- Thumb button that passes a press from a remote's face to a switch on the board below.
- Datum: top of the switch's plunger at rest, z toward the thumb.
- Switch: plunger tip 3.1 mm across, 0.3 mm travel, 1.6 N; its own spring brings the button back.
- Case: a round sleeve, 8.5 mm bore and 10.9 mm outside, from z = 1.7 mm up to the face at z = 6.3 mm. Two opposite keyways, 1.8 mm wide, run 1.8 mm up from its lower end.
- The button must not fall out, turn, or hold the switch down when released, even with moulding tolerances.
- It should be easy to find by touch, at most 2 mm proud of the face.
- Dropped in from behind before the board is fitted.
- 80,000 a year, used by children with dry or sticky fingers.

The button has to stay loose between case and switch yet never escape. A flange, 9.8 mm across and 1.1 mm thick, sits below the sleeve with 0.4 mm of free play. That play means the case can't press the button onto the switch if parts come out a little tall.

The cap is 8 mm across, which leaves 0.25 mm all round in the bore, and stands 1.3 mm proud with a rounded edge. Two lugs, 1.2 mm wide, run in the keyways and stop it turning.

A solid plug would show a sink mark on top, so the button is a cup with walls of about 1.2 mm and a 1.7 mm top. A central stem, 2.4 mm across at its end, reaches down to the plunger and stays within its 3.1 mm tip. A solid stem would be 2.6 mm thick where it meets the 1.7 mm top, about 1.5 times as thick as the top, and would leave a sink mark of its own in the middle of the cap. So the stem is a cross of two ribs, 1 mm thick at the root (0.6 of the top) and 1.4 mm where they cross, still less than the top. ABS, injection moulded, gives a hard skin that wipes clean, and every face draws straight.

The part in FreeCAD (millimetres):

```python
"""Button."""

import math

import FreeCAD as App
import Part
from FreeCAD import Vector

DRAFT = 1
FACE_Z = 12
BUTTON_D = 8
BUTTON_PROUD = 1.3
BUTTON_LASH = 0.4
SLEEVE_Z = 7.4
KEY_W = 1.2
RADIO_TOP = -3.8
SWITCH_H = 9.5


def turned(*corners):
    """A solid of revolution about Z from corners (r, z), or (r, z, fillet radius)."""
    points = [Vector(c[0], 0, c[1]) for c in corners]
    section = Part.Face(Part.makePolygon(points + points[:1]))
    solid = section.revolve(Vector(0, 0, 0), Vector(0, 0, 1), 360)
    for r, z, radius in (c for c in corners if len(c) == 3):
        rim = [
            e for e in solid.Edges
            if isinstance(e.Curve, Part.Circle)
            and abs(e.Curve.Radius - r) < 1e-4
            and abs(e.Curve.Center.z - z) < 1e-4
        ]
        solid = solid.makeFillet(radius, rim)
    return solid


def tapered(length, width, root, tip):
    """A drafted block about Z, length by width at its root and smaller at its tip."""
    inset = abs(tip - root) * math.tan(math.radians(DRAFT))
    sections = []
    for z, i in ((root, 0), (tip, inset)):
        x, y = length / 2 - i, width / 2 - i
        sections.append(Part.makePolygon([
            Vector(-x, -y, z), Vector(x, -y, z), Vector(x, y, z), Vector(-x, y, z), Vector(-x, -y, z),
        ]))
    return Part.makeLoft(sections, True, True)


PLUNGER_Z = RADIO_TOP + SWITCH_H
FLANGE_T, FLANGE_TOP = 1.1, SLEEVE_Z - BUTTON_LASH - PLUNGER_Z
BUTTON_TOP = FACE_Z + BUTTON_PROUD - PLUNGER_Z
d = BUTTON_D

r, seat = d / 2, FLANGE_TOP
part = turned(
    (0, BUTTON_TOP - 1.7),
    (r - 1.3, BUTTON_TOP - 1.7),
    (r - 1.2, seat - FLANGE_T),
    (r + 0.9, seat - FLANGE_T),
    (r + 0.9, seat),
    (r, seat),
    (r - 0.08, BUTTON_TOP, 0.9),
    (0, BUTTON_TOP),
)

# The stem is a cross of two ribs, thin at the root to spare the top a sink mark
rib = tapered(2.6, 1, BUTTON_TOP - 1.6, 0)
ribs = [rib, rib.rotated(Vector(0, 0, 0), Vector(0, 0, 1), 90)]

key = tapered(KEY_W, 1.4, seat - 0.1, seat + 1.6)
keys = [key.translated(Vector(0, y, 0)) for y in (r + 0.1, -r - 0.1)]

result = part.multiFuse(ribs + keys).removeSplitter()
Part.show(result)
```
